In the base of a robot arm, a servo motor hangs upright and drives the waist by a belt. This part holds the motor to the casting and lets the belt be tensioned. Origin: the motor's axis in mid-position; x runs away from the waist, along the belt; mm.

- Motor: 80 mm square face, pilot 70 across and 2.5 high, four 6.6 holes at 45° on a 90 circle, screwed from below; 2.9 kg.
- Casting: four posts 14 across with M5 threads, facing down, at (3, ±46) and (−21, ±46). Their screws also come from below, each with a hard washer 10 across and 1 thick under its head.
- The pulley begins 7 above the motor's face.
- The room is 110 wide across the belt.
- The motor must move 1.5 either way along x.
- Peak belt force is about 200 N.
- 400 a year.

A flat plate is enough, because the motor's face and the posts can share one plane each side of it. It is laser-cut from 6061-T6 aluminium, then bored for the pilot and tapped.

Six millimetres of thickness gives the M6 motor screws six full threads and leaves 1 mm under the pulley. The motor's own holes are plain, so the threads have to be here.

The 70 mm bore centres the motor. Beside it the narrowest land is 5 mm. Four slots, 5.5 mm wide with 3 mm of travel, lie along the belt, so the plate slides 1.5 mm either way to tension it before the M5 screws are tightened. Friction then holds it: four screws at about 8 kN give 4 × 8,000 × 0.15 = 4,800 N, against 200 N from the belt. The washers are needed for that: over the slot each bears on about 38 mm², so 8 kN presses at 210 MPa, below the plate's yield of about 275 MPa, while a bare 8.5 mm head would press at about 485 MPa and sink in.

The outline is 81 × 104 mm. It widens only at the slots and stays inside the 110 mm room.

The part in CadQuery (millimetres):

```python
"""Waist motor plate."""

import math
import cadquery as cq


def polar(radius, angle, centre=(0, 0)):
    return (centre[0] + radius * math.cos(math.radians(angle)), centre[1] + radius * math.sin(math.radians(angle)))


CLEARANCE = {3: 3.4, 4: 4.5, 5: 5.5, 6: 6.6, 8: 9}

# Motor
PILOT = 70
CIRCLE = 90
MOTOR_SCREW = 6

# Plate
THICK = 6
OUTLINE = [(34, 34, 6), (4, 45, 7), (-22, 45, 7), (-35, 34, 6), (-35, -34, 6), (-22, -45, 7), (4, -45, 7), (34, -34, 6)]
SLOTS = [(3, 46), (-21, 46), (-21, -46), (3, -46)]
SCREW = 5
SLOT_TRAVEL = 3


def runs(circles):
    """The straight runs of a line wrapped anticlockwise round circles (u, v, radius)."""
    out = []
    for (u0, v0, r0), (u1, v1, r1) in zip(circles, circles[1:] + circles[:1]):
        angle = math.degrees(math.atan2(v1 - v0, u1 - u0) - math.acos((r0 - r1) / math.hypot(u1 - u0, v1 - v0)))
        out.append((polar(r0, angle, (u0, v0)), polar(r1, angle, (u1, v1)), angle, (u1, v1, r1)))
    return out


def outline(circles):
    """The closed wire along that line."""
    path = runs(circles)
    sketch = cq.Workplane("XY").moveTo(*path[0][0])
    for (_, end, angle, (u, v, r)), (onward, _, turned_to, _) in zip(path, path[1:] + path[:1]):
        sweep = (turned_to - angle) % 360
        sketch = sketch.lineTo(*end).threePointArc(polar(r, angle + sweep / 2, (u, v)), onward)
    return sketch.close()


result = (
    outline(OUTLINE)
    .extrude(THICK)
    .faces(">Z")
    .workplane(origin=(0, 0, 0))
    .hole(PILOT)
    .polarArray(CIRCLE / 2, 45, 360, 4)
    .hole(MOTOR_SCREW)
    .pushPoints(SLOTS)
    .slot2D(SLOT_TRAVEL + CLEARANCE[SCREW], CLEARANCE[SCREW])
    .cutThruAll()
)
```
